We need the fixed ring of a cycloidal reducer. It holds 40 loose steel rollers, 2 mm by 10.5 mm, evenly spaced on a 43 mm circle, with 0.005 mm of play.

Measure heights from the housing floor it stands on. An aluminium bore of 48.00 mm surrounds it up to 8.8. A ball bearing's outer ring, 44 mm across, rests on its top at 10.8 and keeps the rollers in. Two discs orbit inside and sweep a circle of 42.59 mm. Two 3 mm round keys stand in the housing on a 49.2 mm circle, opposite each other, from 3.2 upward; the ring slides down over them.

It must hold 51 N m at peak, in grease, up to 80 °C, and the rollers mustn't fall inward during assembly. Quantity: 1,200 a year.

The bore decides this part. At 42.7 mm it clears the discs' sweep by 0.055 mm a side, yet lies inside the rollers' circle. Each groove therefore wraps its roller by more than half: the mouth is 1.975 mm wide, so a 2 mm roller can't drop out.

The grooves are drilled and reamed as whole 2.005 mm holes, and boring then opens them. They are too small to grind after hardening, so the steel is 42CrMo4, already quenched and tempered.

Neighbouring grooves leave 1.37 mm of steel between them. The key seats lie midway between two grooves, with 1.07 mm of wall; in line with a groove they would have 0.58 mm. The outside is 48.04 mm for a press fit, with a 0.5 mm lead-in. The keys hold the torque when the warm housing loosens its grip.

The model, in build123d:

```python
"""Pin ring. The housing floor lies at z = 19.2 here; the bearing whose outer ring keeps the rollers in rests on the top face, at z = 30."""

import math
from build123d import *

SHOULDER_Z = 30
EDGE = 0.3  # edge breaks and lead-ins
PRESS = 0.02  # a pressed shaft is this much over its hole, the pin ring twice as much
PLAY = 0.03  # a sliding shaft is this much under its hole
GEAR_PLAY = 0.005  # the same for a roller in its groove
PINS = 40
PIN_PCD = 43
PIN_D = 2
RING_D, RING_BORE, RING_H = 48, 42.7, 10.8
GROOVE_D = PIN_D + GEAR_PLAY
RING_KEY_D = 3
RING_KEY_PCD = 49.2
RING_Z = SHOULDER_Z - RING_H
KEY_SEAT_D = RING_KEY_D + PLAY


def polar(radius, angle):
    return radius * math.cos(math.radians(angle)), radius * math.sin(math.radians(angle))


def circle_of(pcd, count, start=0):
    return [polar(pcd / 2, start + k * 360 / count) for k in range(count)]


def outline(corners):
    """The (radius, height) points of a half section; a third number chamfers that corner."""
    points = []
    for k, (r, z, *size) in enumerate(corners):
        if not size:
            points.append((r, z))
            continue
        for other in (corners[k - 1], corners[(k + 1) % len(corners)]):
            share = size[0] / math.dist((r, z), other[:2])
            points.append((r + (other[0] - r) * share, z + (other[1] - z) * share))
    return points


def section(corners):
    """A half section in the XZ plane, ready to revolve."""
    with BuildSketch(Plane.XZ) as sketch:
        with BuildLine():
            Polyline(*outline(corners), close=True)
        make_face()
    return sketch.sketch


def cutter(corners):
    with BuildPart() as tool:
        revolve(section(corners), Axis.Z)
    return tool.part


def chamfer_cone(d, size):
    """The lead-in of a hole whose mouth lies at z = 0."""
    return cutter([(0, 0), (d / 2 + size, 0), (d / 2 - 0.1, -size - 0.1), (0, -size - 0.1)])


def at_height(z, points):
    return [(x, y, z) for x, y in points]


GROOVES = circle_of(PIN_PCD, PINS, 180 / PINS)
PIN_RING = [(RING_BORE / 2, RING_Z), (RING_D / 2 + PRESS, RING_Z, 0.5), (RING_D / 2 + PRESS, SHOULDER_Z, EDGE), (RING_BORE / 2, SHOULDER_Z)]

# Quenched and tempered, with reamed grooves: they are too small to grind after hardening
mouth = chamfer_cone(GROOVE_D, EDGE)
with BuildPart() as ring:
    revolve(section(PIN_RING), Axis.Z)
    with BuildSketch(Plane.XY.offset(RING_Z)):
        with Locations(*GROOVES):
            Circle(GROOVE_D / 2)
        with PolarLocations(RING_KEY_PCD / 2, 2):
            Circle(KEY_SEAT_D / 2)
    extrude(amount=RING_H, mode=Mode.SUBTRACT)
    with Locations(*at_height(SHOULDER_Z, GROOVES)):
        add(mouth, mode=Mode.SUBTRACT)

result = ring.part
```
